Body of a servo-size gearmotor, holding motor and gear pins. z = 0 is its lower rim, x = 0 its centre, +x the lead end.

- Outside 40 x 20; covers meet it at z = 0 (spigot 38.5 x 18.5 x 0.8) and z = 17.7 (recess 38.7 x 18.7 x 0.8).
- Motor, x = -10.4: 15.5 across, front face z = 15.5, boss 4.8 x 0.8, a 1.4 hole at y = 5; pinion 4.5 across up to z = 18.5.
- Pins: 1.5 at x = -0.8 from z = 12.65; 1.5 at x = -10.4 from z = 19.65; 3 at x = 10 from z = 15.4.
- Gears rest on it at z = 16.8, 21.6 and 20.7 respectively. The first, 15.9 across and 1.2 thick, meshes with the pinion; the second is hollow, 7.7 across, above z = 18.6.
- Side loads: 32 N centre pin, 29 N thick pin.
- Four 2 mm screws pass at x ±17.5, y ±7.5.
- Grommet opening 5 x 2.5 at the +x rim.
- 50,000 yearly; one-way tools.

Two rooms back to back, with a 1 mm deck between them, can be cored from both ends in a simple injection mould. Glass-filled nylon keeps the pin centres stiff at 1.2 mm walls.

Below the deck, a cross wall and three ribs, 12 mm deep, guide the motor with 0.1 mm around it. A 4.83 mm bore centres its boss, and a pip enters its front hole to set the angle.

Above, a 7 mm hood covers the pinion and carries the end pin, clear inside the hollow gear. It is cut back where the first gear must reach the pinion.

The thin pins press into 1.49 mm seats, 4.15 and 1.95 mm deep; the thick one slips 5.3 mm into its stand. Crossed ribs 5 mm high under the deck take the side load at that stand. The screw ways are cored from both ends and meet at 2.25 mm, and the grommet notch opens at the rim, so no slide is needed.

CAD program (FreeCAD, mm):

```python
"""Middle case. Motor room under a gear deck; z = 0 is its lower rim."""

import math

import FreeCAD as App
import Part
from FreeCAD import Vector

CASE_L, CASE_W, CORNER_R = 40, 20, 1.2
BOTTOM_H = 4.7
MIDDLE_H = 17.7
TOP_H = 11.8
DRAFT = 0.5  # degrees
SEAM_BREAK = 0.15
WALL = 1.2
LIP_L, LIP_W, LIP_T, LIP_H, LIP_PLAY, LIP_LEAD = 38.5, 18.5, 0.7, 0.8, 0.2, 0.3  # the lips that locate the three parts
RIB_T, BRACE_H, INSIDE_R = 1, 5, 0.4  # ribs and inside corners
SCREW_X = 17.5
SCREW_Y = 7.5
POST_R = 2.2
SCREW_HOLE_D = 2.25


class Teeth:
    def __init__(self, count, module, shift):
        self.count = count
        self.module = module
        self.shift = shift

    @property
    def pitch_r(self):
        return self.count * self.module / 2

    @property
    def tip_r(self):
        return self.pitch_r + (1 + self.shift) * self.module


def mesh(pinion, wheel, module, centres, shift):
    """The wheel whose own profile shift, with the pinion's, makes up the distance between their centres."""
    both_shifts = centres / module - (pinion + wheel) / 2
    return Teeth(wheel, module, both_shifts - shift)


PIN_CENTRES = 9.6
OUTPUT_CENTRES = 10.8
SWELL_ROOM = 0.035  # gear 1's nylon wheel is moulded smaller by this on its radius, and swells into its fine mesh in damp air
WHEEL_1 = mesh(13, 51, 0.3, PIN_CENTRES - SWELL_ROOM, shift=0)
OUTPUT_X = 10
CENTRE_X = OUTPUT_X - OUTPUT_CENTRES
MOTOR_X = CENTRE_X - PIN_CENTRES
FACE_1 = 1.2
FACE_2 = 1.5
GEAR_GAP = 0.6
DECK_GAP, LEAD_IN = 0.3, 0.3
PIN_D = 1.5
CENTRE_PIN_L = 16
END_PIN_L = 9
STUB_D = 3
PIN_PRESS, SEAT_PLAY = 0.01, 0.02  # the gear pins are tight in the middle case, their tops and the stub slip in, and all are shut in at both ends
PIN_ROOM = 0.15
STUB_SEAT = 5.3
HUB_D = 3.6
PIN_BOSS_D = 3.9
DECK_DROP, DECK_T, HOOD_D, HOOD_ROOM_H, HOOD_CAP_T, HOOD_H = 1.2, 1, 7, 2.3, 1, 5.1
STAND_D, HOOD_CLEAR, STAND_CLEAR, SOCKET_SKIN = 6, 0.2, 0.3, 0.7
MOTOR_D = 15.5
MOTOR_BOSS_D = 4.8
MOTOR_PLAY = 0.2
MOTOR_RIB_H = 12
MOTOR_HOLE_Y = 5
PIP_D = 1.1
PIP_H = 0.8
HOOD_BORE_D = MOTOR_BOSS_D + 0.03  # centres the motor
NOTCH_W = 5
NOTCH_H = 2.5
MIDDLE_Z = BOTTOM_H
TOP_Z = MIDDLE_Z + MIDDLE_H
ROOF_Z = TOP_Z + TOP_H
DECK_Z = TOP_Z - DECK_DROP
MOTOR_Z = DECK_Z - DECK_T
GEAR_1_Z = DECK_Z + DECK_GAP
GEAR_2_Z = GEAR_1_Z + FACE_1 + GEAR_GAP
GEAR_3_Z = GEAR_2_Z + FACE_2 + GEAR_GAP
OUTPUT_Z = GEAR_3_Z
PINS_TOP_Z = ROOF_Z - SOCKET_SKIN - PIN_ROOM
STUB_Z = OUTPUT_Z - STUB_SEAT
SLOPE = math.tan(math.radians(DRAFT))


def corners(grow=0):
    """The four screw places, moved outward by grow."""
    x, y = SCREW_X + grow, SCREW_Y + grow
    return [Vector(-x, -y, 0), Vector(-x, y, 0), Vector(x, -y, 0), Vector(x, y, 0)]


def rectangle(length, width, radius, z):
    """A centred rectangular wire at z, with round corners if it has a radius."""
    x, y = length / 2 - radius, width / 2 - radius
    centres = [Vector(x, y, z), Vector(-x, y, z), Vector(-x, -y, z), Vector(x, -y, z)]
    if not radius:
        return Part.makePolygon(centres + centres[:1])
    arcs = [Part.makeCircle(radius, c, Vector(0, 0, 1), 90 * i, 90 * (i + 1)) for i, c in enumerate(centres)]
    edges = []
    for i, arc in enumerate(arcs):
        following = arcs[(i + 1) % 4]
        edges += [arc, Part.makeLine(arc.Vertexes[-1].Point, following.Vertexes[0].Point)]
    return Part.Wire(edges)


def straight_block(length, width, radius, z, height):
    return Part.Face(rectangle(length, width, radius, z)).extrude(Vector(0, 0, height))


def drafted_block(length, width, radius, z, height):
    """A block with its root at z; it narrows upward, or downward if height is negative."""
    inset = abs(height) * SLOPE
    root = rectangle(length, width, radius, z)
    tip = rectangle(length - 2 * inset, width - 2 * inset, radius - inset if radius else 0, z + height)
    return Part.makeLoft([root, tip], True, True)


def edges_at(shape, z):
    """The edges that lie level at z."""
    return [e for e in shape.Edges if abs(e.BoundBox.ZMin - z) < 1e-3 and abs(e.BoundBox.ZMax - z) < 1e-3]


def room(length, width, z, depth):
    """The inside of a case part between its four screw posts, from its mouth at z upward, or downward if depth is negative."""
    inside = drafted_block(length, width, 0, z, depth)
    post = drafted_block(4 * POST_R, 4 * POST_R, POST_R, z + depth, -depth)
    for place in corners(POST_R):
        inside = inside.cut(post.translated(place))
    floor_edges = edges_at(inside, z + depth)
    return inside.makeFillet(INSIDE_R, [e for e in floor_edges if e.BoundBox.XLength > length / 2])


def drafted_round(at, d, height, lean=DRAFT):
    """A boss or cored hole, d across at its root; it narrows upward, or downward if height is negative."""
    tip_r = d / 2 - abs(height) * math.tan(math.radians(lean))
    return Part.makeCone(d / 2, tip_r, abs(height), Vector(*at), Vector(0, 0, math.copysign(1, height)))


def seat(at, d, depth):
    """A straight bore with a lead-in at its mouth; it runs upward, or downward if depth is negative."""
    mouth = Vector(*at)
    way = Vector(0, 0, math.copysign(1, depth))
    lead = Part.makeCone(d / 2 + LEAD_IN, d / 2, LEAD_IN, mouth, way)
    bore = Part.makeCylinder(d / 2, abs(depth) - LEAD_IN, mouth + way * LEAD_IN, way)
    return lead.fuse(bore)


def cored_hole(at, d, depth):
    """A drafted hole that runs upward, with a lead-in at its mouth."""
    return drafted_round(at, d, depth).fuse(drafted_round(at, d + 2 * LEAD_IN, 2 * LEAD_IN, lean=45))


def lip(z):
    """The spigot on top of a case part, which enters the rebate of the next."""
    spigot = straight_block(LIP_L, LIP_W, CORNER_R, z, LIP_H)
    return spigot.makeChamfer(LIP_LEAD, edges_at(spigot, z + LIP_H))


def rebate():
    """The recess under a case part for the lip of the one below."""
    return straight_block(LIP_L + LIP_PLAY, LIP_W + LIP_PLAY, CORNER_R, 0, LIP_H)


deck, ceiling, rim = DECK_Z - MIDDLE_Z, MOTOR_Z - MIDDLE_Z, MIDDLE_H + LIP_H
stand_top, stub_floor = OUTPUT_Z - MIDDLE_Z, STUB_Z - MIDDLE_Z
centre_floor, end_floor = PINS_TOP_Z - CENTRE_PIN_L - MIDDLE_Z, PINS_TOP_Z - END_PIN_L - MIDDLE_Z
room_l, room_w = CASE_L - 2 * WALL, CASE_W - 2 * WALL
pocket_r = (MOTOR_D + MOTOR_PLAY) / 2
rib_l, centre_boss_d = (CASE_W - WALL) / 2 - pocket_r, PIN_D + 1.8 * RIB_T
spine_from, spine_to = MOTOR_X + pocket_r + RIB_T / 2, (CASE_L - WALL) / 2

case = drafted_block(CASE_L, CASE_W, CORNER_R, 0, MIDDLE_H)
case = case.makeChamfer(SEAM_BREAK, edges_at(case, 0))
case = case.fuse(lip(MIDDLE_H))
case = case.cut(rebate())
case = case.cut(room(room_l, room_w, 0, ceiling))
case = case.cut(room(LIP_L - 2 * LIP_T, LIP_W - 2 * LIP_T, rim, deck - rim))

# Motor pocket: a cross wall and three ribs, with lead-ins, and a pip that clocks the motor
cross_wall = drafted_block(RIB_T, CASE_W - WALL, 0, ceiling, -MOTOR_RIB_H)
rib = drafted_block(rib_l, RIB_T, 0, ceiling, -MOTOR_RIB_H)
rib.translate(Vector(pocket_r + rib_l / 2, 0, 0))
pocket = [cross_wall.translated(Vector(MOTOR_X + pocket_r + RIB_T / 2, 0, 0))]
for angle in (90, 180, 270):
    pocket.append(rib.rotated(Vector(0, 0, 0), Vector(0, 0, 1), angle).translated(Vector(MOTOR_X, 0, 0)))
pocket_lead = Part.makeCone(pocket_r + INSIDE_R, MOTOR_D / 2, WALL, Vector(MOTOR_X, 0, ceiling - MOTOR_RIB_H))
for wall in pocket:
    case = case.fuse(wall.cut(pocket_lead))
case = case.fuse(Part.makeCone(0.4 * PIP_D, PIP_D / 2, PIP_H, Vector(MOTOR_X, MOTOR_HOLE_Y, ceiling - PIP_H)))
case = case.removeSplitter()

# Under the deck: bosses for the centre pin and the stub pin, and a cross of ribs that takes side loads on the shaft
boss_r = centre_boss_d / 2
boss_start, boss_end = Vector(CENTRE_X, -boss_r, ceiling), Vector(CENTRE_X, boss_r, ceiling)
boss_round = Part.Arc(boss_start, Vector(CENTRE_X + boss_r, 0, ceiling), boss_end).toShape()
boss_sides = Part.makePolygon([
    boss_end,
    Vector(CENTRE_X - WALL, boss_r, ceiling),
    Vector(CENTRE_X - WALL, -boss_r, ceiling),
    boss_start,
])
centre_boss = Part.Face(Part.Wire([boss_round] + boss_sides.Edges))
case = case.fuse(centre_boss.extrude(Vector(0, 0, centre_floor - WALL - ceiling)))
case = case.fuse(drafted_round((OUTPUT_X, 0, ceiling), STAND_D, stub_floor - WALL - ceiling))
spine = drafted_block(spine_to - spine_from, RIB_T, 0, ceiling, -BRACE_H)
brace = drafted_block(RIB_T, CASE_W - WALL, 0, ceiling, -BRACE_H)
case = case.fuse(spine.translated(Vector((spine_from + spine_to) / 2, 0, 0)))
case = case.fuse(brace.translated(Vector(OUTPUT_X, 0, 0)))
case = case.removeSplitter()

# On the deck: the hood over the motor pinion and the output's stand, both cut back for gear 1
gear_1_way = 2 * (WHEEL_1.tip_r + SWELL_ROOM + HOOD_H * SLOPE)
hood = drafted_round((MOTOR_X, 0, deck), HOOD_D, HOOD_ROOM_H + HOOD_CAP_T)
hood = hood.fuse(drafted_round((MOTOR_X, 0, deck), PIN_BOSS_D, HOOD_H)).removeSplitter()
hood = hood.cut(drafted_round((CENTRE_X, 0, deck + HOOD_H), gear_1_way + 2 * HOOD_CLEAR, -HOOD_H))
stand = drafted_round((OUTPUT_X, 0, deck), STAND_D, stand_top - deck)
stand = stand.cut(drafted_round((CENTRE_X, 0, deck + HOOD_H), gear_1_way + 2 * STAND_CLEAR, -HOOD_H))
case = case.fuse(hood).fuse(stand)
case = case.fuse(drafted_round((CENTRE_X, 0, deck), HUB_D, DECK_GAP)).removeSplitter()
case = case.cut(cored_hole((MOTOR_X, 0, ceiling), HOOD_BORE_D, DECK_T + HOOD_ROOM_H))
case = case.cut(seat((MOTOR_X, 0, deck + HOOD_H), PIN_D - PIN_PRESS, end_floor - deck - HOOD_H))
case = case.cut(seat((CENTRE_X, 0, deck + DECK_GAP), PIN_D - PIN_PRESS, centre_floor - deck - DECK_GAP))
case = case.cut(seat((OUTPUT_X, 0, stand_top), STUB_D + SEAT_PLAY, stub_floor - stand_top))

# Screw ways, cored from both ends
mouth_d = SCREW_HOLE_D + rim * SLOPE
for place in corners():
    lower = drafted_round((place.x, place.y, 0), mouth_d, rim / 2)
    upper = drafted_round((place.x, place.y, rim), mouth_d, -rim / 2)
    case = case.cut(lower.fuse(upper))

# Notch for the grommet
case = case.cut(Part.makeBox(4 * WALL, NOTCH_W, NOTCH_H, Vector(CASE_L / 2 - 2 * WALL, -NOTCH_W / 2, 0)))

result = case.removeSplitter()
Part.show(result)
```
